Carry and insulate one coil of a twelve-pole stator; 240,000 a year.

- The steel tooth is 4 mm wide and 46 mm long. It is free from 16.3 to 25.1 mm from the motor's axis, where a yoke ring closes the slots. The bobbin slides on from outside.
- Poles stand 30 degrees apart, with a 0.25 mm separator between neighbours.
- The coil has 36 turns of 0.56 mm enamelled wire. It sees up to 325 V and 130 °C, and is potted later.
- Its ends go to two 1 mm pins, 4.6 mm apart and 23.65 mm from the axis. They point rearward, from 4.7 mm behind the core's rear face.
- A circuit board over the pins needs a rest 7.5 mm behind that face.
- The hot yoke is dropped on from the front and must stop level with the core's rear face.

PPS with 40 % glass stands 130 °C and soldering close by, and moulds in thin walls. The two pins are moulded in.

The opening is 4.1 mm wide at the foot and widens outward with the core's draft. This leaves walls of 0.85 mm at the foot and about 0.76 mm at the outer end, between wire and steel.

The bobbin is 8.7 mm high and fills the slot less 0.05 mm at each end. Its flanges are 0.8 mm thick and leave 7.1 mm for wire. They follow the 30 degree wedge, from 8.4 mm wide at the foot to 13.1 mm at the yoke. So each side of the coil has about 17 mm² for 36 turns, which hold 8.9 mm² of copper.

At the rear a post holds the pins, and a rib on it runs 0.8 mm further as the board's rest; that gap is where the wire wraps round the pins. Two pads on the outer flange, 1.2 mm high, stop the yoke.

The model, in build123d:

```python
"""Bobbin. The origin is the middle of its foot, 16.35 mm from the motor's axis and 22.8 mm ahead of the core's rear face;
y points rearward and z outward from the axis."""

from math import cos, radians, tan
from build123d import *

SHEET_T, SHEETS, TEETH = 0.5, 92, 12
STACK_L = SHEET_T * SHEETS
TOOTH_PITCH = 360 / TEETH
ROOT_R = 16.3
TOOTH_W = 4
YOKE_R = 25.1
BOBBIN_WALL, BOBBIN_PLAY, BOBBIN_END_PLAY, SEPARATOR_T = 0.8, 0.05, 0.25, 0.25
BOBBIN_R = ROOT_R + BOBBIN_PLAY
BOBBIN_H = YOKE_R - BOBBIN_PLAY - BOBBIN_R
POLE_Z = STACK_L / 2 + BOBBIN_END_PLAY - BOBBIN_PLAY  # from the front of the stack; the yoke pushes the bobbins back
STOP_PITCH, STOP_W, STOP_L, STOP_H = 8.8, 1.6, 1.2, 1.2
POST_Y, POST_L, POST_W, POST_H, WRAP_L = STACK_L / 2 + 4.5, 2, 8, 2.7, 0.8
PIN_D = 1
PIN_PITCH = 4.6
PIN_Z = 7.3


def pole_width(z):
    """The room between two phase separators, at a height above the bobbin's foot."""
    return 2 * (BOBBIN_R + z) * tan(radians(TOOTH_PITCH / 2)) - SEPARATOR_T / cos(radians(TOOTH_PITCH / 2))


BARREL_W, BARREL_L = TOOTH_W + 2 * (BOBBIN_WALL + 2 * BOBBIN_PLAY), STACK_L + 2 * (BOBBIN_WALL + BOBBIN_PLAY + BOBBIN_END_PLAY)
WINDOW_Z = (BOBBIN_WALL, BOBBIN_H - BOBBIN_WALL)

with BuildPart() as bobbin:
    with BuildSketch():
        RectangleRounded(BARREL_W, BARREL_L, BOBBIN_WALL)
    extrude(amount=BOBBIN_H)
    for foot, length in ((0, STACK_L + 6), (WINDOW_Z[1], 2 * POST_Y + 0.2)):
        for z in (foot, foot + BOBBIN_WALL):
            with BuildSketch(Plane.XY.offset(z)):
                RectangleRounded(pole_width(z) - 2 * BOBBIN_PLAY, length, 2)
        loft(ruled=True)
    with Locations((0, STACK_L - POLE_Z, BOBBIN_H)), GridLocations(STOP_PITCH, 0, 2, 1):
        Box(STOP_W, STOP_L, STOP_H, align=(Align.CENTER, Align.MIN, Align.MIN))  # the yoke stops on these
    with Locations((0, POST_Y, BOBBIN_H)):
        Box(POST_W, POST_L, POST_H, align=(Align.CENTER, Align.MIN, Align.MAX))
        Box(1.2, POST_L + WRAP_L, POST_H, align=(Align.CENTER, Align.MIN, Align.MAX))  # the board rests on this rib
    with BuildSketch(Plane.XZ.offset(-POST_Y)):
        with Locations((PIN_PITCH / 2, PIN_Z), (-PIN_PITCH / 2, PIN_Z)):
            Circle(PIN_D / 2)
    extrude(amount=-POST_L, mode=Mode.SUBTRACT)
    with BuildSketch():
        Rectangle(TOOTH_W + 2 * BOBBIN_PLAY, STACK_L + 2 * BOBBIN_END_PLAY)
    extrude(amount=BOBBIN_H, taper=-0.6, mode=Mode.SUBTRACT)

result = bobbin.part
```
